Under a robot arm's turntable, this piece holds the servo that turns it. Measured from the turning axis, four M4 screws at 49.6 mm radius, on the x and y axes, clamp it between 7 mm hexagon standoffs above and nuts below; the servo hangs under it with its shaft up on the axis, its 40.7 × 19.7 mm case centred at x = −10.1 and its four M4 ear holes on 49.5 × 10 mm about that centre. The horn above is already centred by a large bearing, may sit up to 0.5 mm off the screws' centre, and must load the servo in torque only, 1.08 N m at stall; it is for indoor use, 1,500 a year.

The difficulty is that two things want to centre the servo: the four screws and the horn. I let the horn win. The screw holes are 5 mm for M4, so the plate floats 0.5 mm each way until the spline has found its place, and then the nuts clamp it. Stall torque puts only 1.08 / (4 × 0.0496) = 5.4 N on each screw, which friction under the nuts can hold.

A flat disc of 2 mm 5052-H32, laser cut, is enough. At 120 mm across it leaves 7.9 mm of metal outside the screw holes, so nuts and standoffs stay well inside the rim even when the plate has shifted. They don't bear fully, though: a 5 mm hole leaves a 7 mm nut a ledge of 1 mm at its flats, less its chamfer, and a shift of 0.5 mm takes half a millimetre more on one side. Even a nut whose bearing face is only 5.9 mm across keeps π/4 × (5.9² − 5²) = 7.7 mm². At a friction of 0.15 the 5.4 N needs 36 N of clamping, or 4.7 MPa on that area, which the sheet bears easily. The window is 41.3 × 20.3 mm, 0.3 mm clear round the case, and leaves 2 mm of metal to the ear holes.

The model, in CadQuery:

```python
"""Servo plate."""

import cadquery as cq

SHEET = 2
M4_HOLE = 4.2
TABLE_D = 120
SLEW_D = 95
POST_R = SLEW_D / 2 + 2.1  # the M4 posts centre the outer race
CENTRING_HOLE = 5  # the servo plate floats 0.5 on the posts until the spline has centred it
SERVO_L = 40.7
SERVO_W = 19.7
SERVO_OFF = 10.1
EAR_X = 24.75
EAR_Y = 5
EAR_HOLES = [(x - SERVO_OFF, y) for x in (-EAR_X, EAR_X) for y in (-EAR_Y, EAR_Y)]

window = (
    cq.Workplane("XY")
    .center(-SERVO_OFF, 0)
    .rect(SERVO_L + 0.6, SERVO_W + 0.6)
    .extrude(SHEET)
    .edges("|Z")
    .fillet(1)
)

result = (
    cq.Workplane("XY")
    .circle(TABLE_D / 2)
    .polarArray(POST_R, 0, 360, 4)
    .circle(CENTRING_HOLE / 2)
    .pushPoints(EAR_HOLES)
    .circle(M4_HOLE / 2)
    .extrude(SHEET)
    .cut(window)
)
```
